This link joins a robot's shoulder and elbow, 870 mm apart. Datum: shoulder axis, z toward the elbow, x forward, y across.

- **Shoulder output:** face y = −162, 226 mm across, sixteen M16 on 155.
- **Elbow output:** face y = −160, 172 across, sixteen M12 on 135.
- **Clocking dowels:** 8 mm, at z = 102 and 792.
- **Cases round the outputs:** up to 318 and 248 mm across, standing on walls at y = −60 and −75. Their seals need shelter.
- **Buffer:** with the arm at −90°, its 50 mm face is at x = −166, z = 165, y = −185. Meet it 1 to 2° later, with 74 kN.
- **Harness:** 40 mm, inside the arm, entering and leaving through the outer side near each axis.
- **Conduit plates:** on the outer side, centred at x = −14, z = 236 and 672, four M6 each on 92 × 70.
- **Covers:** on the outer side, over both openings. Shoulder: four M6 on 214, at 0, 180, 240 and 300° from x toward z, and two at x = 38 and −42, z = 160. Elbow: four M6 on 184, at 45° to x and z.
- **Grease:** both outputs are hollow, 61 and 57 mm across. The arm closes them, and has two M10 × 1 outlets into each, 30 mm before and behind its axis.

Drive peaks are 12.25 kN m at the shoulder and 5.25 at the elbow. Spatter and water. 400 a year.

The arm must be stiff in bending and twist, and hollow for the harness, so it is a closed box. Ductile iron, sand-cast on one core, gives that in one piece at 400 a year. The core is held by the openings in the outer face, 198 and 168 mm across, which later admit the bolts and the harness.

The waist is about 200 mm wide and 130 deep, with walls of about 12 mm. Its second moment is about 3.2 × 10⁷ mm⁴, so even the full shoulder peak gives 12.25 × 10⁶ × 99 / 3.2 × 10⁷ = 38 MPa. Stiffness governs.

Each seat is a 4 mm deep register, which centres the output. The dowel stands in a radial slot, so it only clocks the arm. Skirts run round both cases to within 4 and 5 mm of the walls behind and keep spatter off the seals. A lug on the back edge carries a flat that lands on the buffer. The outer face is flat for the plates.

The model, in FreeCAD:

```python
"""Lower arm."""

import math
import FreeCAD as App
import Part
from FreeCAD import Vector

PITCH = {6: 1}
CLEARANCE = {12: 13.5, 16: 17.5}
COUNTERBORE = {12: 20, 16: 26}


def polar(d, count, start=0):
    return [spoke(d / 2, start + 360 * k / count) for k in range(count)]


def spoke(radius, angle):
    return radius * math.cos(math.radians(angle)), radius * math.sin(math.radians(angle))


def grid(xs, ys):
    return [(x, y) for x in xs for y in ys]


def near(y, x=0, z=0):
    """A placement whose z points to -Y and whose y points up."""
    return App.Placement(Vector(x, y, z), App.Rotation(Vector(1, 0, 0), 90))


def far(y, x=0, z=0):
    """A placement whose z points to +Y and whose y points down."""
    return App.Placement(Vector(x, y, z), App.Rotation(Vector(1, 0, 0), -90))


def front(x, y=0, z=0):
    """A placement whose z points to +X and whose y points up."""
    return App.Placement(Vector(x, y, z), App.Rotation(Vector(1, 1, 1), 120))


def radial(plane, radius, angle, z=0):
    """A plane that faces outward from the axis of plane; its y runs along that axis."""
    return plane * App.Placement(Vector(), App.Rotation(Vector(0, 0, 1), angle)) * front(radius, 0, z)


L_LEN = 870  # lower arm
LEAD_IN = 0.5
PRINT = 40  # length of a core print
DOWEL = (8, 20)  # ISO 2338: pressed into one piece, a sliding fit in the other
DOWEL_SLOT = (10, 8.1)  # long, wide: for a dowel that only clocks a piece, it points at the pilot or dowel that centres it
ZERO_MARK = (4, 4)  # a pair of these dimples lines up across each joint at its zero
L_OUT_D, L_OUT_Z, L_OUT_HOLES = 226, 102, (155, 16, 16)  # reducer outputs; holes: circle, count, thread
U_OUT_D, U_OUT_Z, U_OUT_HOLES = 172, 85, (135, 16, 12)
GREASE_PLUG = (10, 1, 8, 5)
L_FACE_Y = -60
ARM_FACE_Y, ARM_PARTING = -268, -185
ARM_OUTER = [(ARM_PARTING, 180, 140, 84, -114), (-205, 178, 139, 83, -113), (-225, 171, 135, 81, -111), (-243, 158, 129, 76, -106), (-259, 141, 119, 66, -96), (ARM_FACE_Y, 124, 109, 56, -86)]
ARM_INNER = [ARM_OUTER[0], (-170, 179, 139, 83, -113), (-156, 177, 137, 81, -111), (-145, 171, 131, 75, -105), (-138, 160, 120, 64, -94)]
ARM_ROOM = [(ARM_PARTING - 1, 166, 127, 72, -102), (-208, 164, 125, 70, -100), (-232, 152, 120, 66, -96), (-255, 124, 103, 54, -84)]
ARM_SHANK_ROOM = ((-15, -186), (164, 72, 22), (185, 705))  # middle, size and corner, from and to
ARM_TAPER, ARM_BLEND = (22, 10), (220, 160)
L_SEAT_Y, U_FACE_Y = L_FACE_Y - L_OUT_Z, -75
U_SEAT_Y = U_FACE_Y - U_OUT_Z
L_SKIRT = [(0, -168), (349, -168), (344, -64, 3), (0, -64)]
L_SKIRT_ROOM = [(0, L_SEAT_Y - 2), (110, L_SEAT_Y - 2), (116, L_SEAT_Y + 4), (321, L_SEAT_Y + 4, 5), (327, -60), (0, -60)]
U_SKIRT = [(0, -168), (274, -168), (270, -80, 3), (0, -80)]
U_SKIRT_ROOM = [(0, U_SEAT_Y - 2), (90, U_SEAT_Y - 2), (96, U_SEAT_Y + 4), (250, U_SEAT_Y + 4, 5), (255, -76), (0, -76)]
L_OPENING, U_OPENING, ARM_BOLT_Y = 198, 168, -184
STOP_DOG, HARNESS_LUG, LUG_H = [(-128, 195, 34), (-110, 100, 50)], [(-116, 692, 20), (-95, 660, 16), (-95, 724, 16)], 28
GATE_PAD_D = 40
ARM_SEAT_DEPTH, ARM_DOWELS = 4, [near(L_SEAT_Y, 0, 102), near(U_SEAT_Y, 0, L_LEN - 78)]
ARM_DRAINS, DRAIN_DEPTH = [(x, z) for x in (-30, 30) for z in (0, L_LEN)], 24  # grease outlets
DRAIN_PLUGS = [near(ARM_BOLT_Y + 2, *at) for at in ARM_DRAINS]
COVER_T = 2
# screws in the outer face: seat, spots, thread, grip, length
SHOULDER_COVER_SCREWS = (near(ARM_FACE_Y - COVER_T), [spoke(107, a) for a in (0, 180, 240, 300)] + [(38, 160), (-42, 160)], 6, COVER_T, 10)
ELBOW_COVER_SCREWS = (near(ARM_FACE_Y - COVER_T, 0, L_LEN), polar(184, 4, 45), 6, COVER_T, 10)
CLAMP_T = 8
ARM_CLAMPS = [near(ARM_FACE_Y - CLAMP_T, -14, z) for z in (236, 672)]
ARM_FACE_SCREWS = [SHOULDER_COVER_SCREWS, ELBOW_COVER_SCREWS] + [(at, grid((-46, 46), (-35, 35)), 6, CLAMP_T, 16) for at in ARM_CLAMPS]
ZERO_MARKS = [radial(near(0), 173, -30, 76), radial(near(0, 0, L_LEN), 136, 180, 92)]  # each just above the surface


def rod(plane, d, start, end):
    cylinder = Part.makeCylinder(d / 2, abs(end - start), Vector(0, 0, min(start, end)))
    return cylinder.transformed(plane.toMatrix())


def rods(plane, spots, d, start, end):
    return [rod(plane * App.Placement(Vector(x, y, 0), App.Rotation()), d, start, end) for x, y in spots]


def turned(plane, profile):
    """A body of revolution about the normal of plane, from (diameter, height) corners; a third number rounds that corner."""
    corners = [Vector(d / 2, 0, h) for d, h, *_ in profile]
    bends = []
    for k, corner in enumerate(corners):
        radius = profile[k][2] if len(profile[k]) > 2 else 0
        if not radius:
            bends.append((corner, None, corner))
            continue
        back = (corners[k - 1] - corner).normalize()
        onward = (corners[(k + 1) % len(corners)] - corner).normalize()
        half = back.getAngle(onward) / 2
        reach = radius / math.tan(half)
        middle = corner + (back + onward).normalize() * (radius / math.sin(half) - radius)
        bends.append((corner + back * reach, middle, corner + onward * reach))
    edges = []
    for (start, middle, end), following in zip(bends, bends[1:] + bends[:1]):
        if middle is not None:
            edges.append(Part.Arc(start, middle, end).toShape())
        edges.append(Part.LineSegment(end, following[0]).toShape())
    face = Part.Face(Part.Wire(edges))
    body = face.revolve(Vector(0, 0, 0), Vector(0, 0, 1), 360)
    if body.Volume < 0:
        face.reverse()
        body = face.revolve(Vector(0, 0, 0), Vector(0, 0, 1), 360)
    return body.transformed(plane.toMatrix())


def drilled(plane, d, depth):
    """A blind hole that ends in the drill's point."""
    return turned(plane, [(0, 0), (d, 0), (d, -depth), (0, -depth - 0.3 * d)])


def seat(plane, d, depth, above=1):
    """A bore into the face plane, with a lead-in at its mouth."""
    return turned(plane, [(0, -depth), (d, -depth), (d, -LEAD_IN), (d + 2 * LEAD_IN, 0), (d + 2 * LEAD_IN, above), (0, above)])


def tapped(plane, spots, d, grip, length):
    return rods(plane, spots, d, 1 - grip, -length - 3 * PITCH[d])


def belt(circles, z=0):
    """The outline of a belt that runs anticlockwise round (x, y, radius) circles."""
    following = circles[1:] + circles[:1]
    angles = []
    for (x0, y0, r0), (x1, y1, r1) in zip(circles, following):
        way = math.atan2(y1 - y0, x1 - x0) + math.asin((r0 - r1) / math.hypot(x1 - x0, y1 - y0))
        angles.append(way - math.pi / 2)

    def at(circle, angle):
        x, y, r = circle
        return Vector(x + r * math.cos(angle), y + r * math.sin(angle), z)

    edges = []
    for start, end, angle, onward in zip(circles, following, angles, angles[1:] + angles[:1]):
        sweep = (onward - angle) % (2 * math.pi)
        edges.append(Part.LineSegment(at(start, angle), at(end, angle)).toShape())
        edges.append(Part.Arc(at(end, angle), at(end, angle + sweep / 2), at(end, onward)).toShape())
    return Part.Wire(edges)


def dowel_slot(plane, depth=DOWEL[1] / 2 + 2):
    """The slot, in front of the plane and along its y."""
    length, width = DOWEL_SLOT
    middle = (length - width) / 2
    slot = Part.Face(belt([(0, -middle, width / 2), (0, middle, width / 2)])).extrude(Vector(0, 0, depth))
    return slot.transformed(plane.toMatrix())


def drafted(plane, circles, height, edge, draft):
    """A cast block on plane: the belt outline, drawn in with its height, with its top edge rounded."""
    inset = abs(height) * math.tan(math.radians(draft))
    top = belt([(x, y, r - inset) for x, y, r in circles], height)
    body = Part.makeLoft([belt(circles), top], True, True)
    rim = [e for e in body.Edges if all(abs(v.Z - height) < 1e-4 for v in e.Vertexes)]
    return body.makeFillet(edge, rim).transformed(plane.toMatrix())


def blend(centre, radius, fillet, corner, along, out):
    """The points of the fillet between a circle and a side: on the circle, halfway, on the side."""
    across = (corner - centre).dot(out) + fillet
    middle = centre + out * across + along * math.sqrt((radius + fillet) ** 2 - across ** 2)
    on_circle = centre + (middle - centre) * (radius / (radius + fillet))
    on_side = middle - out * fillet
    halfway = middle + ((on_circle - middle) + (on_side - middle)).normalize() * fillet
    return on_circle, halfway, on_side


def arm_side(start, end, first, last):
    """The points along one side of the arm, from the first (centre, radius, fillet) circle to the last."""
    along = (end - start).normalize()
    out = Vector(along.z, 0, -along.x)
    return blend(*first, start, along, out) + blend(*last, start, along * -1, out)[::-1]


def arm_outline(y, shoulder, elbow, ahead, behind):
    low = (Vector(0, y, 0), shoulder, ARM_BLEND[0])
    high = (Vector(0, y, L_LEN), elbow, ARM_BLEND[1])
    up = arm_side(Vector(ahead + ARM_TAPER[0], y, 0), Vector(ahead - 2, y, L_LEN), low, high)
    down = arm_side(Vector(behind + 2, y, L_LEN), Vector(behind - ARM_TAPER[1], y, 0), high, low)
    edges = []
    for side, far_point, onward in ((up, Vector(0, y, L_LEN + elbow), down), (down, Vector(0, y, -shoulder), up)):
        edges += [
            Part.Arc(*side[:3]).toShape(),
            Part.LineSegment(side[2], side[3]).toShape(),
            Part.Arc(*side[3:]).toShape(),
            Part.Arc(side[5], far_point, onward[0]).toShape(),
        ]
    return Part.Wire(edges)


def arm_loft(rows):
    return Part.makeLoft([arm_outline(*row) for row in rows], True, False, False, 8)


def arm_skin():
    skin = arm_loft(ARM_OUTER).fuse(arm_loft(ARM_INNER))
    skin = skin.fuse([turned(far(0), L_SKIRT), turned(far(0, 0, L_LEN), U_SKIRT)])
    skin = skin.fuse([drafted(near(ARM_PARTING), lug, way * LUG_H, 10, 5) for lug in (STOP_DOG, HARNESS_LUG) for way in (1, -1)])
    skin = skin.cut([turned(far(0), L_SKIRT_ROOM), turned(far(0, 0, L_LEN), U_SKIRT_ROOM)])
    return skin.fuse(rod(front(0, ARM_PARTING), GATE_PAD_D, ARM_OUTER[0][1] - 8, ARM_OUTER[0][1] + 1))


def arm_prints():
    return [turned(near(ARM_FACE_Y, 0, z), [(0, -30), (d, -30), (d, 0), (d - 4, PRINT), (0, PRINT)]) for z, d in ((0, L_OPENING), (L_LEN, U_OPENING))]


def arm_room():
    (x, y), (length, width, corner), (start, end) = ARM_SHANK_ROOM
    dx, dy = length / 2 - corner, width / 2 - corner
    outline = belt([(x - dx, y - dy, corner), (x + dx, y - dy, corner), (x + dx, y + dy, corner), (x - dx, y + dy, corner)], start)
    shank = Part.Face(outline).extrude(Vector(0, 0, end - start))
    return arm_loft(ARM_ROOM).fuse(shank).fuse(arm_prints())


def bolt_land(holes):
    circle, _, thread = holes
    return circle + COUNTERBORE[thread], circle - COUNTERBORE[thread]


arm = arm_skin().cut(arm_room())
arm = arm.cut([
    seat(far(L_SEAT_Y + ARM_SEAT_DEPTH), L_OUT_D, ARM_SEAT_DEPTH),
    seat(far(U_SEAT_Y + ARM_SEAT_DEPTH, 0, L_LEN), U_OUT_D, ARM_SEAT_DEPTH),
])
arm = arm.cut([dowel_slot(at) for at in ARM_DOWELS] + [drilled(plane, *ZERO_MARK) for plane in ZERO_MARKS])

for z, seat_y, holes in ((0, L_SEAT_Y, L_OUT_HOLES), (L_LEN, U_SEAT_Y, U_OUT_HOLES)):
    circle, count, thread = holes
    outer, inner = bolt_land(holes)
    bolt_seat = near(ARM_BOLT_Y, 0, z)
    grip = seat_y - ARM_BOLT_Y
    clearance = rods(bolt_seat, polar(circle, count, 180 / count), CLEARANCE[thread], 1, -grip - 1)
    arm = arm.cut(clearance + [turned(bolt_seat, [(inner, 0), (outer, 0), (outer, 5), (inner, 5)])])

# the thread of each grease plug, and its tap drill on to the full depth
thread, pitch, length, _ = GREASE_PLUG
for plane in DRAIN_PLUGS:
    arm = arm.cut([rod(plane, thread, -length - 2 * pitch, 5), rod(plane, thread - pitch, -DRAIN_DEPTH, 0)])

arm = arm.cut([hole for screws in ARM_FACE_SCREWS for hole in tapped(*screws)])

result = arm.removeSplitter()
Part.show(result)
```
